Where an exoskeleton's hip swings through 130 degrees, an 8 mm signal cable must be held still, so that the motion never reaches its plug. The block shares two M5 screws with a tube socket 36 mm long. From the socket's middle and the tube's axis, these stand ±10 mm along and 23 to the side, on a flat seat that begins at 18 and ends at 28; their heads are 8.5 mm across. The cable runs parallel to the tube, 41 mm to the side and 16 above the seat. A grooved cap, 24 mm long, presses on it with two M3 screws 7.5 mm to either side of the cable. Four are needed a year.

The block has to borrow the socket's screws without weakening their grip, so it begins as a flat foot, 4 mm thick, under the two heads. Longer screws make up for it. The foot starts at 18.5 mm, just clear of the socket's crown.

The body stands beside the heads, from 29 to 53 mm. A head reaches 27.25 mm, so 1.75 mm stays free for it. The body is 16 mm high and as long as the socket, 36 mm, which supports the cable beyond both ends of the cap.

The groove has the cable's 8 mm diameter but is only 3.8 mm deep. With an equal groove in the cap, the jacket is squeezed by 0.4 mm and cannot creep. The M3 threads run right through, which makes them easy to tap.

At four a year it is milled from 6061 bar, and a ball mill cuts the groove. Upright corners have a radius of 3 mm.

The part in build123d (millimetres):

```python
"""Cable clamp block."""

import math
from build123d import *

CLEAR = {3: 3.4, 4: 4.5, 5: 5.5, 6: 6.6}
LINK_W = 56  # the tube socket's width
SIGNAL_D = 8
SOCKET_L = 36
SOCKET_SCREW = (10, 23)
SOCKET_SHOULDER = 18
CLAMP_FOOT = 4
CLAMP_Y = (LINK_W / 2 + 1, 53)
CLAMP_Z = 16
CLAMP_ROUND = 3
CLAMP_SCREW, CLAMP_GAP = 7.5, 0.4  # from the cable; the cap squeezes its jacket by so much
ALONG_X = Plane.YZ  # its x and y are the piece's y and z


def four(x, y, middle=(0, 0)):
    return [(middle[0] + i * x, middle[1] + j * y) for i in (-1, 1) for j in (-1, 1)]


def outline(corners):
    """A face from corners (x, y) or (x, y, radius)."""
    points, ends = [Vector(c[0], c[1]) for c in corners], []
    for k, corner in enumerate(corners):
        here = points[k]
        if len(corner) == 2:
            ends.append((here, None, here))
            continue
        back, on = (points[k - 1] - here).normalized(), (points[(k + 1) % len(points)] - here).normalized()
        half = math.radians(back.get_angle(on)) / 2
        run = corner[2] / math.tan(half)
        ends.append((here + back * run, here + (back + on).normalized() * (corner[2] / math.sin(half) - corner[2]), here + on * run))
    edges = []
    for (start, middle, end), following in zip(ends, ends[1:] + ends[:1]):
        if middle is not None:
            edges.append(Edge.make_three_point_arc(start, middle, end))
        if (following[0] - end).length > 1e-6:
            edges.append(Edge.make_line(end, following[0]))
    face = Face(Wire(edges))
    return face if face.normal_at().Z > 0 else -face


def slab(corners, z0, z1, plane=Plane.XY, mode=Mode.ADD):
    """Extrudes an outline from z0 to z1 of the plane."""
    extrude(plane.offset(z0) * outline(corners), z1 - z0, dir=plane.z_dir, mode=mode)


def rounded(x0, x1, y0, y1, r=0):
    return [(x, y, r) if r else (x, y) for x, y in ((x0, y0), (x1, y0), (x1, y1), (x0, y1))]


def rod(d, z0, z1, spots=((0, 0),), plane=Plane.XY, mode=Mode.ADD):
    with Locations(*[plane.location * Pos(x, y, (z0 + z1) / 2) for x, y in spots]):
        Cylinder(d / 2, abs(z1 - z0), mode=mode)


def hole(d, z0, z1, spots=((0, 0),), plane=Plane.XY):
    rod(d, z0, z1, spots, plane, Mode.SUBTRACT)


CLAMP_MIDDLE = sum(CLAMP_Y) / 2
CLAMP_HOLES, CLAMP_FOOT_HOLES = [(0, CLAMP_MIDDLE + way * CLAMP_SCREW) for way in (-1, 1)], four(*SOCKET_SCREW)[1::2]

half = SOCKET_L / 2
with BuildPart() as block:
    slab(rounded(-half, half, *CLAMP_Y, CLAMP_ROUND), 0, CLAMP_Z)
    slab(rounded(-half, half, SOCKET_SHOULDER + 0.5, CLAMP_Y[1], CLAMP_ROUND), 0, CLAMP_FOOT)
    hole(SIGNAL_D, -half, half, [(CLAMP_MIDDLE, CLAMP_Z + CLAMP_GAP / 2)], ALONG_X)
    hole(CLEAR[5], 0, CLAMP_FOOT, CLAMP_FOOT_HOLES)
    hole(3, 0, CLAMP_Z, CLAMP_HOLES)

result = block.part
```
